A motor's encoder socket is screwed onto the roof of a thin cover, and this part keeps water out between them.

- The socket's flange is 50.8 mm square and flat, with a body 36 mm across that passes through a 37 mm opening.
- Four M4 screws sit at the corners of a 39.7 mm square. Their threads run right through the roof, so water that reaches a screw gets inside. A bonded washer, steel with a nitrile lip, shuts out what would come down under each head; this part has to stop what creeps in between flange and roof.
- The roof has a recess 1.2 mm deep: 47 mm across, with an arm 9.5 mm wide out to and round each screw. The flange seats on bare metal beyond it, for earthing.
- Coolant splash, IP65, warm running.
- 6,000 a year, one for each motor.

A plain ring would seal the opening but leave four leaks at the screws. This gasket is a ring with an ear round each screw, all in one piece.

The ring runs from 38 to 45.5 mm across, which clears the socket's body and leaves a band 3.75 mm wide. The ears are 7.5 mm wide with 4.3 mm holes, so 1.6 mm of rubber closes round each screw. The outline stays 0.75 to 1 mm inside the recess, because squeezed rubber has to go somewhere.

Nitrile sheet 1.5 mm thick in a 1.2 mm recess gives a squeeze of one fifth, set by the metal seat and not by the screws. Inner corners have a 1 mm radius. It is cut flat on a steel-rule die.

The model, in build123d:

```python
"""Tower gasket. Under the encoder receptacle: it also closes round the screws, whose threads lead inside."""

import math
from build123d import *

GASKET_T = 1.5
SOCKET_SCREWS = 39.7
SOCKET_GASKET = (38, 45.5)
EAR_W = 7.5


def polar(radius, degrees):
    return radius * math.cos(math.radians(degrees)), radius * math.sin(math.radians(degrees))


def turned(point, degrees):
    c, s = polar(1, degrees)
    return point[0] * c - point[1] * s, point[0] * s + point[1] * c


def corners(sketch):
    """The vertices at which a sketch's outline has a kink."""
    found = []
    for wire in sketch.wires():
        edges = wire.order_edges()
        found += [after @ 0 for before, after in zip(edges[-1:] + edges, edges) if (before % 1).get_angle(after % 0) > 5]
    return [v for v in sketch.vertices() if any((Vector(v) - point).length < 0.001 for point in found)]


QUARTERS = (0, 90, 180, 270)
SOCKET_HOLES = [turned((SOCKET_SCREWS / 2, SOCKET_SCREWS / 2), a) for a in QUARTERS]


def eared(d, width):
    """A disc with an ear round each of a receptacle's screws."""
    with BuildSketch() as outline:
        Circle(d / 2)
        for angle in (45, 135):
            SlotCenterToCenter(2 * math.hypot(*SOCKET_HOLES[0]), width, rotation=angle)
    return outline.sketch


inside, outside = SOCKET_GASKET
with BuildPart() as gasket:
    with BuildSketch() as sheet:
        add(eared(outside, EAR_W))
        fillet(corners(sheet), 1)
        Circle(inside / 2, mode=Mode.SUBTRACT)
        with Locations(*SOCKET_HOLES):
            Circle(4.3 / 2, mode=Mode.SUBTRACT)
    extrude(amount=GASKET_T)

result = gasket.part
```
